Behind each piston of a gripper a second shaft runs out through the far end of the cylinder, so that both sides of the piston have equal area and the rod has a bush at each end. From the face that meets the magnet holder, an 8.99 mm spigot enters by 9 and an M6 screw by 21, clamping with about 3.7 kN; the far bush and seal are for a 12 mm shaft, and at full stroke the seal's outer edge lies 39 mm from that face and the body's end 43.5 mm. The bush pushes sideways with up to 247 N, 28 mm from the face, and at the other end of the stroke the tip enters a 13 mm hole in a jaw; the need is 4,000 a year, in damp and dusty cells.

The shaft must fill its seal at full stroke, so it has to be longer than 39. At 50.5 it still stands 7 beyond the body there.

It is turned from 303 stainless and ground to 11.97 for the bush and seal. A 9 mm recess, 9.5 deep, takes the spigot with half a millimetre to spare, so the faces meet and not the spigot's end. The M6 thread follows behind it.

The recess leaves a wall of 1.5, and 1.2 at its chamfered mouth. With 247 N at 28 mm the bending moment is 6.9 N m, which puts 70 MPa on the ring at that mouth. The screw's 3.7 kN presses on it with another 92, so one side sees 162 MPa. That is not low, but 303 yields at 190 or more, so the ring holds; the other side stays pressed shut with 22. The free tip tapers by 0.6 on the radius over 1 mm, to pass the seal at assembly and find the jaw's hole at each closing.

The part in OpenSCAD (millimetres):

```openscad
// Tail rod.

$fn = 96;

JAW_TRAVEL = 20;  // each jaw
ROD_D = 12;
RUNNING = 0.03;  // comes off every shaft that runs or slides in a bush or bore
LEAD = 0.3;  // lead-in on bores and spigots
DRILL_POINT = 140;
JAW_GAP = 92;  // closed
JAW_T = 21;
TAIL_PROUD = 1;  // free ends, beyond the closed jaw
TAIL_LEAD = 0.6;
TAIL_LEAD_L = 1;
SPIGOT_D = 9;
SPIGOT_RECESS = 9.5;
JOINT_M = 6;
JOINT_DRILL = 5;
JOINT_THREAD = 15;
JOINT_DEPTH = 18;
PISTON_L = 9;
HOLDER_L = 6;
STACK_L = PISTON_L + HOLDER_L;
STOP_X = (STACK_L + JAW_TRAVEL) / 2;
SHAFT_L = JAW_GAP + JAW_T + TAIL_PROUD;
ROD_L = JAW_GAP / 2 + STOP_X - STACK_L;
TAIL_L = SHAFT_L - ROD_L - STACK_L;
eps = 0.01;

// A solid of revolution about z, from the corners [diameter, z] of its half section.
module turned(corners) {
    rotate_extrude()
        polygon([for (c = corners) [c[0] / 2, c[1]]]);
}

// A blind tapped hole down from z = 0: the thread at its major diameter, and the tap drill beyond.
module tapped(m, drill, thread, depth) {
    point = drill / 2 / tan(DRILL_POINT / 2);
    turned([[0, eps], [m, eps], [m, -thread], [drill, -thread], [drill, -depth], [0, -depth - point]]);
}

d = ROD_D - RUNNING;

difference() {
    turned([[0, 0], [d, 0], [d, TAIL_L - TAIL_LEAD_L], [d - 2 * TAIL_LEAD, TAIL_L], [0, TAIL_L]]);

    // spigot recess, with its lead-in
    turned([
        [0, -eps],
        [SPIGOT_D + 2 * (LEAD + eps), -eps],
        [SPIGOT_D, LEAD],
        [SPIGOT_D, SPIGOT_RECESS],
        [0, SPIGOT_RECESS]
    ]);

    translate([0, 0, SPIGOT_RECESS])
        rotate([180, 0, 0])
            tapped(JOINT_M, JOINT_DRILL, JOINT_THREAD, JOINT_DEPTH);
}
```
